- Holds an air pressure regulator beside a flat steel bar.
- Datum: the bar's top edge on its outer face, midway between two M5 threads. These are 48 mm apart and 15 mm below the edge; the bar is 20 mm high.
- The regulator stands upright, its axis 36 mm out from the face and its seat level with the bar's top edge. An M42 neck points down and is held from below by a nut of 48 mm diameter.
- Weight about 6 N; a hand on the knob adds up to 50 N.
- The nut must be reachable by hand.
- Workshop air, spatter; people brush past it.
- Ten a year.

A level seat on an upright face calls for an angle, and a single bend in 3 mm sheet makes one without welding. The leg hangs down 28 mm and takes the two screws in 5.5 mm holes. The shelf goes outward and ends in a ring of 27 mm radius around a 42.5 mm hole. The ring is a little wider than the nut, so the nut bears all round.

The piece is 72 mm wide at the bar, enough for screws 48 mm apart, and tapers to the ring. With 56 N at 36 mm the moment is 2.0 N·m. Across the leg, less its two holes, 61 x 3 mm, that makes about 22 MPa.

Between nut and leg 9 mm stay free. That lets the nut turn but is too narrow for a finger, so the hand grips the nut from the front and by its two sides, which are open. The bend's inside radius is 3 mm. The blank is laser-cut, bent, tumbled so that no sharp edge meets a passing hand, and powder coated.

The part in build123d (millimetres):

```python
"""Regulator bracket."""

import math
from build123d import *

DOWN = (Align.CENTER, Align.CENTER, Align.MAX)
CUT = Mode.SUBTRACT
CLEAR = {3: 3.4, 4: 4.5, 5: 5.5, 6: 6.6, 8: 9, 10: 11}  # clearance holes


def both(v, middle=0):
    return (middle - v, middle + v)


def polar(r, angle):
    return (r * math.cos(math.radians(angle)), r * math.sin(math.radians(angle)))


REG_OUT = 36
HANGER_T, HANGER_R, HANGER_W, HANGER_DROP, HANGER_RING, HANGER_HOLE, HANGER_STRAIGHT = 3, 3, 72, 28, 27, 42.5, 10
HANGER_SCREWS, HANGER_ROW = both(24), 15


def sink(d, deep):
    """A round hole that goes down from each place."""
    Cylinder(d / 2, deep, align=DOWN, mode=CUT)


def facing(origin, way):
    return Plane(origin, z_dir=way).location


def rounded(xs, ys, r=0):
    """A rectangle between two x and two y."""
    with BuildSketch() as shape:
        with Locations((sum(xs) / 2, sum(ys) / 2)):
            size = abs(xs[1] - xs[0]), abs(ys[1] - ys[0])
            RectangleRounded(*size, r) if r else Rectangle(*size)
    return shape.sketch


def angle_section(long, high, t, r):
    """A bent angle with its heel at the origin."""
    with BuildSketch() as shape:
        add(rounded((0, 2 * long), (0, 2 * high), r + t))
        add(rounded((t, 2 * long), (t, 2 * high), r), mode=CUT)
        add(rounded((0, long), (0, high)), mode=Mode.INTERSECT)
    return shape.sketch


def hanger_shelf():
    """The level leg of the regulator's bracket, from the bend outward."""
    with BuildSketch() as shelf:
        add(rounded(both(HANGER_W / 2), (-HANGER_STRAIGHT, -HANGER_R - HANGER_T)))
        slant = Vector(HANGER_W / 2, REG_OUT - HANGER_STRAIGHT)
        x, y = polar(HANGER_RING, math.degrees(math.atan2(slant.Y, slant.X) - math.acos(HANGER_RING / slant.length)))
        Polygon((HANGER_W / 2, -HANGER_STRAIGHT), (-HANGER_W / 2, -HANGER_STRAIGHT), (-x, y - REG_OUT), (x, y - REG_OUT), align=None)
        with Locations((0, -REG_OUT)):
            Circle(HANGER_RING)
            Circle(HANGER_HOLE / 2, mode=CUT)
    return shelf.sketch


with BuildPart() as bracket:
    heel = Plane((0, 0, 0), x_dir=(0, -1, 0), z_dir=(1, 0, 0)) * angle_section(HANGER_STRAIGHT, HANGER_DROP, HANGER_T, HANGER_R)
    extrude(heel, amount=HANGER_W / 2, both=True)
    extrude(hanger_shelf(), amount=HANGER_T, dir=(0, 0, -1))
    with Locations(*[facing((x, 0, -HANGER_ROW), (0, 1, 0)) for x in HANGER_SCREWS]):
        sink(CLEAR[5], HANGER_T)

result = bracket.part
```
